A slow shaft leaves the back of a freezing cylinder and needs its rear bearing there. We build two into each machine, so 6,000 a year.

Datum: the rear end of the stainless tube that the shaft runs in. The tube is 30 mm outside and threaded M25 x 1.5 inside for 18 mm. The shaft is 11.94 mm in diameter, turns at 32 rpm and bears on this piece with about 20 N. A retaining ring on the shaft runs 6.3 mm behind the datum and must find a flat face just in front of it, for when the shaft is pulled forward. The next part on the shaft starts 31 mm behind. Two 8 mm copper pipes run past the bearing, parallel to the shaft, with their centres 22 mm to either side of its axis and 15 mm below it. Foam tape 6 mm thick is wound on them once the bearing is in.

The place is cool and damp. A fitter must be able to tighten the bearing, and later change it, with an ordinary spanner.

Brass runs well against a stainless shaft and won't seize in a stainless thread, so bush, thread and head can be one piece. I turn it from 32 mm hexagon bar, which brings its spanner flats with it. They need a socket spanner, pushed on from behind with the shaft out. The pipes' centres are 26.6 mm from the axis, which leaves a circle of 2 x (26.6 - 4) = 45 mm: an open spanner's jaws can't turn in that, and a usual ring spanner, about 48 mm across, fouls the pipes too. A 32 mm socket of up to 44 mm outside clears them. To change the bearing later, the fitter must first peel the foam off the pipes beside the head, and wind on new tape afterwards.

The head is 6 mm thick. It seats on the whole end of the 30 mm tube, and its flat rear face ends 0.3 mm short of the retaining ring. The threaded part reaches 14 mm into the 18 mm thread, so the head seats before the thread runs out. A 3 mm relief under the head lets the tool leave the thread, and a 1.2 mm chamfer starts it.

The 12 mm bore runs the full 20 mm length and leaves 0.06 mm for the shaft. At 20 N the pressure is 20 / (12 x 20) = 0.08 MPa, light for greased brass.

CAD program (OpenSCAD, mm):

```openscad
// Threaded ring.

$fn = 96;

RING_THREAD = 25; // M25 x 1.5
RING_AF = 32;
RING_HEAD = 6;
RING_LONG = 14;
SHAFT_D = 12;

r = RING_THREAD / 2;
eps = 0.01;

// the rear bearing; z = 0 under its head
module head() {
    cylinder(h = RING_HEAD, d = RING_AF / cos(30), $fn = 6);
}

module thread() {
    rotate_extrude()
        polygon([
            [0, eps],
            [r - 1.2, eps],
            [r - 1.2, -3],
            [r, -3],
            [r, 1.2 - RING_LONG],
            [r - 1.2, -RING_LONG],
            [0, -RING_LONG]
        ]);
}

difference() {
    union() {
        head();
        thread();
    }
    translate([0, 0, -RING_LONG - eps])
        cylinder(h = RING_LONG + RING_HEAD + 2 * eps, d = SHAFT_D);
}
```
